Design the inner end fitting of a drone's folding arm. Datum: x outward from the body fitting's front face, z up from the arm's axis; mm.

- The arm is a 30 mm tube starting at x = 17, with a hole underneath at x = 28 for an M3 locating screw. It must be replaceable.
- The arm folds 90° down on a 5 mm pin at x = 9, z = −10, between ears 25 apart and of 6 radius. Two 10 × 1 washers take side thrust.
- The body's front face is 36 wide. It offers a stop from z = 14 to 20, and another below z = −12 for the folded arm. Its opening between them is 23 wide.
- A sprung 6 mm cross bar at x = −9, z = 6 must stop droop. It can move 3 further outward for play and wear.
- A 15.5 × 8.2 plug passes through.
- Rotor thrust: 108 N upward at x = 443.
- 1,800 a year.

Thrust about the pin is 108 N × 434 mm = 46.9 N m. A 36 mm wide head meets the upper stop from z = 14 to 19, so it presses with 1.77 kN. I mill the sleeve from 7075 in one piece, which keeps stop, pin bore and tube seat in line.

The knuckle is 23.8 mm wide. Recesses 0.5 mm deep hold the washers and leave 0.2 mm of side play. A 12 mm passage splits the knuckle into a fork and lets plug and leads through.

Two tongues reach under the cross bar. Their tops slope 5°, so 3 mm of bar travel takes up 0.26 mm. A ramp under their ends pushes the bar back as the arm rises.

The underside lies 9 mm below the pin, and the pin is 9 mm ahead of the body. At 90° the two faces therefore meet flat.

The tube sits 41 mm deep in a 30.1 mm bore. A sawn slit and an M3 pinch screw clamp it.

The model, in FreeCAD:

```python
"""Hinge sleeve."""

import FreeCAD as App
import Part
from FreeCAD import Vector
from math import cos, radians, sqrt, tan

ARM_D = 30
TUBE_PLAY = 0.1                                # the tubes are drawn to 0.05
M3_CLEAR = 3.3
LEAD_IN, PIN_LEAD_IN = 0.8, 0.4                # chamfers at the mouths of tube seats and pin bores
BLOCK_W = 36
MOUTH_TOP = 14
PIVOT_X, PIVOT_Z, PIVOT_D = 9, -10, 5
KNUCKLE_W = 23.8
KNUCKLE_R = 8
THRUST_D = 10
THRUST_SINK = 0.5
HEAD_L, HEAD_TOP, HEAD_UNDER = 16, 19, -3
HEAD_RECESS, HEAD_RECESS_X, HEAD_RECESS_DEPTH = (8, 22), 8, 3
SLEEVE_L, SLEEVE_D, SLEEVE_SEAT = 58, 34, 17
KEEL_W, KEEL_Z, LUG_X, LUG_Z, KEEL_FILLET = 12, PIVOT_Z - PIVOT_X, 43, -26, 5.2
PINCH_X, PINCH_Z, SLEEVE_PEG_X = 51, -22, 28
SLIT_W, SAW_D, SAW_DIP = 1.2, 40, 2            # the saw dips so far into the bore
SLEEVE_SLIT_X = 49
PASSAGE_W, PASSAGE_TOP, PASSAGE_BOTTOM = 12, 13.5, -14
FORK_END = 15.5                                # up to here the passage is open below, and the knuckle is a fork
TONGUE_W, TONGUE_TIP, TONGUE_TAPER = 21, -12, 5
LATCH_X = -9
LATCH_Z = 6
LATCH_D = 6

X, Y, Z = Vector(1, 0, 0), Vector(0, 1, 0), Vector(0, 0, 1)


def lead_in(d, mouth, inward, size=LEAD_IN):
    """The chamfer at the mouth of a bore."""
    return Part.makeCone(d / 2 + size, d / 2 - size, 2 * size, mouth, inward)


def rounded(body, radius, *middles):
    """The body with a fillet on the edges that have these middles."""
    return body.makeFillet(radius, [e for e in body.Edges
                                    if any((e.CenterOfMass - m).Length < 0.01 for m in middles)])


def tongue_top(x):
    """The wedge on which the latch bar seats."""
    return LATCH_Z - LATCH_D / 2 / cos(radians(TONGUE_TAPER)) + (x - LATCH_X) * tan(radians(TONGUE_TAPER))


relief, knuckle_z = PIVOT_X - KNUCKLE_R, PIVOT_Z - KNUCKLE_R

# head, knuckle and tongue, the ramp of which pushes the latch back
side = [(0, HEAD_TOP), (0, MOUTH_TOP), (relief, MOUTH_TOP - 2), (relief, tongue_top(relief)), (TONGUE_TIP, tongue_top(TONGUE_TIP)),
        (TONGUE_TIP, tongue_top(TONGUE_TIP) - 1), (-5, -4), (relief, -5), (relief, knuckle_z), (PIVOT_X + 1, knuckle_z), (HEAD_L, KEEL_Z),
        (HEAD_L, HEAD_TOP - 1.5), (HEAD_L - 1.5, HEAD_TOP)]
points = [Vector(x, -BLOCK_W / 2, z) for x, z in side]
p = Part.Face(Part.makePolygon(points + points[:1])).extrude(Y * BLOCK_W)
p = rounded(p, KNUCKLE_R, Vector(relief, 0, knuckle_z))
p = rounded(p, 3.2, Vector(relief, 0, tongue_top(relief)), Vector(relief, 0, -5))

# room for the block's ears
room = Part.makeBox(HEAD_L - TONGUE_TIP + 1, BLOCK_W, HEAD_UNDER - LUG_Z, Vector(TONGUE_TIP - 1, KNUCKLE_W / 2, LUG_Z))
room = rounded(room, 3.2, Vector(HEAD_L, KNUCKLE_W / 2 + BLOCK_W / 2, HEAD_UNDER))
cheek = Part.makeBox(relief - TONGUE_TIP + 1, BLOCK_W, MOUTH_TOP - 2 - PIVOT_Z, Vector(TONGUE_TIP - 1, TONGUE_W / 2, PIVOT_Z))
for tool in (room, cheek):
    p = p.cut(tool).cut(tool.mirror(Vector(0, 0, 0), Y))

# barrel and keel, with fillets between them
reach = SLEEVE_D / 2 + KEEL_FILLET
fillet_y = KEEL_W / 2 + KEEL_FILLET
fillet_z = -sqrt(reach ** 2 - fillet_y ** 2)
centre = Vector(HEAD_L, fillet_y, fillet_z)
to_barrel = Vector(0, -fillet_y / reach, -fillet_z / reach)
right = [centre + to_barrel * KEEL_FILLET,
         centre + (to_barrel - Y).normalize() * KEEL_FILLET,
         Vector(HEAD_L, KEEL_W / 2, fillet_z),
         Vector(HEAD_L, KEEL_W / 2, LUG_Z)]
left = [Vector(v.x, -v.y, v.z) for v in right]
barrel = [Part.Arc(right[0], Vector(HEAD_L, 0, SLEEVE_D / 2), left[0]),
          Part.Arc(left[0], left[1], left[2]),
          Part.LineSegment(left[2], left[3]),
          Part.LineSegment(left[3], right[3]),
          Part.LineSegment(right[3], right[2]),
          Part.Arc(right[2], right[1], right[0])]
barrel = Part.Face(Part.Wire([c.toShape() for c in barrel])).extrude(X * (SLEEVE_L - HEAD_L))
p = p.fuse(barrel).removeSplitter()

# the keel stops the folded arm; the pinch lug is left at its end
keel = Part.makeBox(LUG_X - HEAD_L + 1, 2 * BLOCK_W, KEEL_Z - 2 * LUG_Z, Vector(HEAD_L - 1, -BLOCK_W, 2 * LUG_Z))
p = p.cut(rounded(keel, 4.2, Vector(LUG_X, 0, KEEL_Z)))

p = p.cut(Part.makeCylinder((ARM_D + TUBE_PLAY) / 2, SLEEVE_L, Vector(SLEEVE_SEAT, 0, 0), X))
p = p.cut(lead_in(ARM_D + TUBE_PLAY, Vector(SLEEVE_L, 0, 0), -X))

passage = Part.makeBox(SLEEVE_L, PASSAGE_W, PASSAGE_TOP - PASSAGE_BOTTOM,
                       Vector(SLEEVE_SEAT - SLEEVE_L, -PASSAGE_W / 2, PASSAGE_BOTTOM))
p = p.cut(passage.makeFillet(3.2, [e for e in passage.Edges if e.BoundBox.XLength > 1]))
p = p.cut(Part.makeBox(SLEEVE_L, PASSAGE_W, -LUG_Z, Vector(FORK_END - SLEEVE_L, -PASSAGE_W / 2, LUG_Z)))

recess = Part.makeBox(HEAD_RECESS[0], HEAD_RECESS[1], HEAD_RECESS_DEPTH,
                      Vector(HEAD_RECESS_X - HEAD_RECESS[0] / 2, -HEAD_RECESS[1] / 2, HEAD_TOP - HEAD_RECESS_DEPTH))
p = p.cut(recess.makeFillet(3.2, [e for e in recess.Edges if e.BoundBox.ZLength > 1]))

for outward in (Y, -Y):
    seat = Vector(PIVOT_X, 0, PIVOT_Z) + outward * (KNUCKLE_W / 2 - THRUST_SINK)
    p = p.cut(Part.makeCylinder(THRUST_D / 2 + 0.1, THRUST_SINK, seat, outward))
    p = p.cut(lead_in(PIVOT_D, seat, -outward, PIN_LEAD_IN))

saw_top = SAW_DIP - ARM_D / 2
slit_y = -SLIT_W / 2
start = Vector(SLEEVE_SLIT_X, slit_y, saw_top)
end = Vector(SLEEVE_SLIT_X, slit_y, saw_top - SAW_D)
arc = Part.Arc(start, Vector(SLEEVE_SLIT_X - SAW_D / 2, slit_y, saw_top - SAW_D / 2), end).toShape()
rest = Part.makePolygon([end, end + X * SAW_D, start + X * SAW_D, start])
p = p.cut(Part.Face(Part.Wire([arc] + rest.Edges)).extrude(Y * SLIT_W))

p = p.cut(Part.makeCylinder(PIVOT_D / 2, 2 * BLOCK_W, Vector(PIVOT_X, -BLOCK_W, PIVOT_Z), Y))
p = p.cut(Part.makeCylinder(1.5, 2 * BLOCK_W, Vector(PINCH_X, -BLOCK_W, PINCH_Z), Y))
p = p.cut(Part.makeCylinder(M3_CLEAR / 2, KEEL_W, Vector(PINCH_X, 0, PINCH_Z), -Y))
p = p.cut(Part.makeCylinder(1.5, 8, Vector(SLEEVE_PEG_X, 0, KEEL_Z), Z))

result = p.removeSplitter()
Part.show(result)
```
